Two contacts press carbons onto the commutator of a 12 V motor. Datum for one: the motor's axis in the carbon's mid-plane, with X towards its terminal.

- Terminal: flat face at X 11.75, facing the axis, from Y −2.3 to 2.3.
- Carbon: 1.8 mm square, at X 0, its back at Y 4.25. A tinned tenon, 1 mm square and 0.6 mm high, stands on the back.
- Force: about 0.2 N towards the axis when new, and half of it after 1 mm of wear.
- Current: 0.3 A; 1.6 A for seconds at stall.
- Assembly: a 1.2 mm pin swings about the axis from X −6.5, Y 0 to X −3.7, Y 5.3, and must lift the carbon clear.
- Room: 13.9 mm radius, and 1.9 mm either side of the mid-plane.
- Indoors, 0 to 50 °C, 400 hours.
- 400,000 a year, two for each motor.

The contact has to be spring and conductor at once, so I stamp and bend it from phosphor bronze strip, 0.16 mm thick and 2 mm wide.

A short leg lies flat on the terminal for welding. From there a long arm crosses above the commutator. The length gives a soft spring: 3 × 110,000 × 0.00068 / 11.6³ = 0.14 N/mm at most. Free, the leaf is bent 10° further than it sits, which is 2.0 mm at the carbon and 0.29 N. The leg gives too: its 2 mm above the terminal's edge make the spring softer by 3 × 2 / 11.6, or half as much again, which leaves 0.19 N. Strip of 0.15 mm would give only 0.19 × (0.15 / 0.16)³ = 0.16 N, a fifth short of the 0.2 N asked. After 1 mm of wear, half the deflection remains.

Near the bend the stress in the strip is 0.19 × 11.6 / 0.0085 = 260 MPa, which calls for spring-hard strip.

A window takes the carbon's tenon for soldering. It is 1.1 mm square, which leaves 0.05 mm round the tenon; at 1 mm, the same as the tenon, there would be no room to enter or for solder. The webs beside it total 0.9 × 0.16 = 0.14 mm², so stall puts at most 11 A/mm² through them for seconds. Beyond the carbon the arm runs on 7 mm as a tail, for the pin to lift.

The part in OpenSCAD (millimetres):

```openscad
// Brush. A leaf from the terminal, with a window for its carbon and a tail to lift it by; free, it is bent 10 degrees further.

$fn = 96;

TERMINAL_R = 12;
TERMINAL_T = 0.5;
BRUSH_T = 0.16;
BRUSH_W = 2;
BRUSH_R = 0.4;
BRUSH_ROOT = 1.5;
BRUSH_TIP = 7;
CARBON_H = 2;
TENON_W = 1;
TENON_H = 0.6;
WINDOW_PLAY = 0.1;  // lets the tenon enter and take solder
SLEEVE_D = 3.8;
SEGMENT_T = 0.35;
COMMUTATOR_R = SLEEVE_D / 2 + SEGMENT_T;
LEAF_Y = COMMUTATOR_R + CARBON_H;

eps = 0.01;

// The area under the leaf, its bend rounded; over extends the open ends.
module side(lift, over = 0) {
    corner = [TERMINAL_R - TERMINAL_T / 2 - BRUSH_T + lift, LEAF_Y + lift];
    r = BRUSH_R + lift;
    steps = $fn / 4;
    polygon(concat(
        [[-BRUSH_TIP - over, -BRUSH_ROOT - over], [corner[0], -BRUSH_ROOT - over]],
        [for (i = [0 : steps]) corner + r * [cos(90 * i / steps) - 1, sin(90 * i / steps) - 1]],
        [[-BRUSH_TIP - over, corner[1]]]
    ));
}

module section() {
    difference() {
        side(BRUSH_T);
        side(0, eps);
    }
}

module brush() {
    difference() {
        linear_extrude(height = BRUSH_W, center = true)
            section();
        translate([0, LEAF_Y, 0])
            cube([TENON_W + WINDOW_PLAY, TENON_H, TENON_W + WINDOW_PLAY], center = true);
    }
}

brush();
```
